Bed plate of a benchtop spin coater, 150 a year. It carries the spindle's stand, the electrics and the cabinet. Places are (x, y) from the spindle's axis, rear +y.

- Stand's 20 mm posts, M6: (±40, ±40).
- Cabinet, M4: x ±100, y −160/−40/80.
- Rubber feet below, M4, screws entering 5 mm: x ±78, y −145/85.
- Port wall, M4: (±50, 91). Brackets, M4: (71, −68), (71, 58), (−71, ±28).
- Power supply, M3: x −75, y −162.5/−88.5.
- Press-in parts: 4.2 mm board standoffs, x −50/5/60, y −165/−95; M3 terminal studs, (±24, −46); M4 earth studs, (30, 68), (5, 68), (−20, 68), (−52, 68), (−44, −62), (78, −125).

Stay inside the cabinet's outline: 220 wide, y −182 to 110. The stand carries 2 kg turning at up to 117 Hz; its resonance must stay higher. Fan air, 20 m³/h, leaves downwards between the posts.

The stand is only as stiff as what it is bolted to, so I use a flat 6061 plate, 10 mm thick and without pockets. Bending stiffness goes with the cube of thickness, which makes it 4.6 times as stiff as 6 mm. A tap test must confirm the resonance.

The feet's M4 threads are blind and 6.2 mm deep. With run-out and drill point the holes end 9.3 mm up, so an 8 mm plate would be pierced.

Eleven slots of 50 × 4 mm let the air out. They open about 2,160 mm², so 20 m³/h passes at 0.0056/0.00216 = 2.6 m/s. Their ends stop 5 mm short of the line of the posts' edges, so each post stands on solid metal.

The outline is 214 × 284 mm, at least 2 mm inside the cabinet's. All holes and slots are milled from sawn plate. The faces stay as rolled and bare, which gives the earth studs contact.

The part in FreeCAD (millimetres):

```python
"""Base. Bed plate under the spindle's stand and the cabinet. Origin: its underside, on the axis."""

import FreeCAD as App
import Part
from FreeCAD import Vector

CLEAR = {2.5: 2.9, 3: 3.4, 4: 4.5, 5: 5.5, 6: 6.6}
PITCH = {2.5: 0.45, 3: 0.5, 4: 0.7, 5: 0.8, 6: 1.0}
CLINCH_HOLE = {3: 4.2, 4: 5.4}
TAP_RUN_OUT, DRILL_POINT = 3, 0.3  # in pitches; in diameters
CORNER_R = 3
DECK_DEPTH = 220
SHEET = 1.5
FOOT_THREAD_L = 6.2
BASE_T = 10
REAR_Y = DECK_DEPTH / 2
FLANGE_SCREW_X = 100
BASE_SCREW_Y = (-160, -40, 80)
BASE_W, BASE_L, PANEL_GAP = 214, 284, 0.5  # air leaves by its slots, and by the gap before its front edge
BASE_REAR_Y = REAR_Y - SHEET - PANEL_GAP
PORT_WALL_FEET = [(-50, 91), (50, 91)]
FEET = [(x, y) for y in (-145, 85) for x in (-78, 78)]
POST_X = 40
POSTS = [(x, y) for y in (-POST_X, POST_X) for x in (-POST_X, POST_X)]
VENT_W, VENT_L, VENT_PITCH, VENT_COUNT, VENT_Y = 4, 50, 8, 11, -28
VENTS = [(0, VENT_Y + VENT_PITCH * k) for k in range(VENT_COUNT)]
EARTH_STUDS = {"inlet": (30, 68), "drive": (5, 68), "rear": (-20, 68), "cabinet": (-52, 68), "supply": (-44, -62), "panel": (78, -125)}  # one wire a stud
BRACKET_SCREW_X = 71
DRIVE_FOOT_Y = (-68, 58)
SUPPLY_AT = (-75, -120)
SUPPLY_SCREW_Y = (-42.5, 31.5)
STRIP_AT = (0, -46)
STRIP_PITCH = 48
BOARD_AT = (5, -130)
BOARD_HOLES = [(u, v) for v in (-35, 35) for u in (-55, 0, 55)]
VACUUM_FOOT_Y = (-28, 28)


def about(centre, offsets):
    return [(centre[0] + u, centre[1] + v) for u, v in offsets]


def pair(centre, pitch):
    return centre - pitch / 2, centre + pitch / 2


BASE_SCREWS = [(x, y) for x in pair(0, 2 * FLANGE_SCREW_X) for y in BASE_SCREW_Y]
DRIVE_FEET = [(BRACKET_SCREW_X, y) for y in DRIVE_FOOT_Y]
VACUUM_FEET = [(-BRACKET_SCREW_X, y) for y in VACUUM_FOOT_Y]
SUPPLY_SCREWS = about(SUPPLY_AT, [(0, y) for y in SUPPLY_SCREW_Y])
STRIP_SCREWS = [(x, STRIP_AT[1]) for x in pair(STRIP_AT[0], STRIP_PITCH)]
BASE_HOLES = {CLEAR[4]: BASE_SCREWS + DRIVE_FEET + VACUUM_FEET + PORT_WALL_FEET, CLEAR[6]: POSTS, CLEAR[3]: SUPPLY_SCREWS,  # by diameter
              CLINCH_HOLE[3]: about(BOARD_AT, BOARD_HOLES), 4: list(EARTH_STUDS.values()), 3: STRIP_SCREWS}


def slot(length, width, height):
    """A round-ended slot along x, centred on the origin."""
    r = width / 2
    h = length / 2 - r
    outline = [
        Part.LineSegment(Vector(-h, -r, 0), Vector(h, -r, 0)),
        Part.Arc(Vector(h, -r, 0), Vector(h + r, 0, 0), Vector(h, r, 0)),
        Part.LineSegment(Vector(h, r, 0), Vector(-h, r, 0)),
        Part.Arc(Vector(-h, r, 0), Vector(-h - r, 0, 0), Vector(-h, -r, 0)),
    ]
    wire = Part.Wire([c.toShape() for c in outline])
    return Part.Face(wire).extrude(Vector(0, 0, height))


def tap(d, depth):
    """A blind metric thread up from the origin, with the tap drill three pitches deeper."""
    drill_d = d - PITCH[d]
    drill_depth = depth + TAP_RUN_OUT * PITCH[d]
    profile = Part.makePolygon([
        Vector(0, 0, 0),
        Vector(d / 2, 0, 0),
        Vector(d / 2, 0, depth),
        Vector(drill_d / 2, 0, depth),
        Vector(drill_d / 2, 0, drill_depth),
        Vector(0, 0, drill_depth + DRILL_POINT * drill_d),
        Vector(0, 0, 0),
    ])
    return Part.Face(profile).revolve(Vector(0, 0, 0), Vector(0, 0, 1), 360)


base = Part.makeBox(BASE_W, BASE_L, BASE_T, Vector(-BASE_W / 2, BASE_REAR_Y - BASE_L, 0))
base = base.makeFillet(CORNER_R, [e for e in base.Edges if e.BoundBox.ZLength > BASE_T / 2])

vent = slot(VENT_L, VENT_W, BASE_T)
cuts = [vent.translated(Vector(x, y, 0)) for x, y in VENTS]
for d, places in BASE_HOLES.items():
    cuts += [Part.makeCylinder(d / 2, BASE_T, Vector(x, y, 0)) for x, y in places]
foot_thread = tap(4, FOOT_THREAD_L)
cuts += [foot_thread.translated(Vector(x, y, 0)) for x, y in FEET]

result = base.cut(cuts)
Part.show(result)
```
